Five solenoid valves on an underwater vehicle share one sea-water supply at up to 210 bar, and this part connects them. Each valve is a cartridge with an M20 × 1.5 thread and a coil 34 mm across. Its 12 mm nose ends 29 mm below the seating face and takes in water there; the water leaves by cross holes 18.5 mm below the face. Four valves feed one G1/4 hose fitting each, all on the same side. The fifth, at one end, feeds two on opposite sides. Supply fittings or plugs are G3/8, one at each end. All fittings seal on flat faces. From the centre of the underside, a stand's two M6 screws come up at x = 17, y = ±57. Two blocks go on each vehicle: 24 a year.

Sea water at 210 bar rules out plastic, and aluminium would corrode among stainless fittings, so the block is 316, sawn from 50 mm square bar. At 24 a year it is milled and drilled.

The valves stand in a row at 38 mm pitch, which leaves 4 mm between coils and makes the block 200 mm long. One supply bore of 15 mm runs under all five seats, drilled from both ends to meet in the middle. Outlets enter each valve's chamber at the height of its cross holes.

The thinnest outer wall is 4.7 mm, under the G3/8 thread. That is thick for a radius of 8.3 mm, so the hoop stress peaks at the bore, at about 21 × (13² + 8.3²) / (13² − 8.3²) = 50 MPa. 316 yields at about 200 MPa.

The bar's sides stay as rolled, so each valve and outlet port gets a spot face 0.5 mm deep for its seal, and the ends are faced. A 60° lead-in at each seat keeps the edge from cutting the nose's seal.

The model, in CadQuery:

```python
"""Valve block. Both ends are faced, and each port on the bar's sides has a spot face, for the seals of plugs, fittings and valves."""

import cadquery as cq

SIDES = (-1, 1)
G14, G38 = 13.157, 16.662  # ISO 228 pipe threads G1/4 and G3/8
TAP_DRILL = {6: 5, G14: 11.8, G38: 15}
BLOCK_L, BLOCK_W, VALVE_YS = 200, 50, [38 * k for k in range(-2, 3)]
SUPPLY_Z = 13
SEAT_Z = 25
OUTLET_Z = 31
SEAT_D = 12
VALVE_THREAD = (20, 1.5)
SPOT_DEPTH, VALVE_SPOT, OUTLET_SPOT, PORT_CHAMFER, SEAT_LEAD_IN = 0.5, 30, 25, 0.3, (13.5, 60)  # spot faces as in ISO 1179-1; the lead-in's mouth and angle
BLOCK_SCREWS = [(17, s * 57) for s in SIDES]

PORT_THREAD = 14
VALVE_Z, OUTLET_X = BLOCK_W - SPOT_DEPTH, BLOCK_W / 2 - SPOT_DEPTH
# each port group is a plane and the places on it
VALVE_SEATS = (cq.Plane((0, 0, VALVE_Z), (1, 0, 0), (0, 0, 1)), [(0, y) for y in VALVE_YS])
BLOCK_OUTLETS = [
    (cq.Plane((s * OUTLET_X, 0, OUTLET_Z), (0, 1, 0), (s, 0, 0)), [(y, 0) for y in ys])
    for s, ys in ((-1, VALVE_YS), (1, VALVE_YS[-1:]))
]
BLOCK_ENDS = [(cq.Plane((0, s * BLOCK_L / 2, SUPPLY_Z), (1, 0, 0), (0, s, 0)), [(0, 0)]) for s in SIDES]
VALVE_TAP, BLOCK_TAP = 14, (12, 16)


def spot_faced(body, plane, places, d):
    """Spot faces from the plane out to the bar's side."""
    return body.copyWorkplane(cq.Workplane(plane)).pushPoints(places).circle(d / 2).cutBlind(SPOT_DEPTH)


def ported(body, plane, places, d, depth, drilled, pilot=None):
    """Chamfered tapped holes that go down from each place, with the tap drill's run-on under them."""
    return (
        body.copyWorkplane(cq.Workplane(plane))
        .pushPoints(places)
        .cskHole(d, d + 2 * PORT_CHAMFER, 90, depth)
        .pushPoints(places)
        .hole(pilot or TAP_DRILL[d], drilled)
    )


block = cq.Workplane("XY").box(BLOCK_W, BLOCK_L, BLOCK_W, centered=(True, True, False))

block = spot_faced(block, *VALVE_SEATS, VALVE_SPOT)
for plane, places in BLOCK_OUTLETS:
    block = spot_faced(block, plane, places, OUTLET_SPOT)

for plane, places in BLOCK_ENDS:
    block = ported(block, plane, places, G38, PORT_THREAD, BLOCK_L / 2 + 1)  # waterways

block = ported(block, *VALVE_SEATS, VALVE_THREAD[0], VALVE_TAP, VALVE_Z - SEAT_Z, pilot=VALVE_THREAD[0] - VALVE_THREAD[1])
block = (
    block.copyWorkplane(cq.Workplane("XY", origin=(0, 0, SEAT_Z)))
    .pushPoints([(0, y) for y in VALVE_YS])
    .cskHole(SEAT_D, *SEAT_LEAD_IN, SEAT_Z - SUPPLY_Z)
)

for plane, places in BLOCK_OUTLETS:
    block = ported(block, plane, places, G14, PORT_THREAD, OUTLET_X)

# tapped holes for the screws, from below
block = (
    block.copyWorkplane(cq.Workplane(cq.Plane((0, 0, 0), (1, 0, 0), (0, 0, -1))))
    .pushPoints(BLOCK_SCREWS)
    .hole(6, BLOCK_TAP[0])
    .pushPoints(BLOCK_SCREWS)
    .hole(TAP_DRILL[6], BLOCK_TAP[1])
)

result = block
```
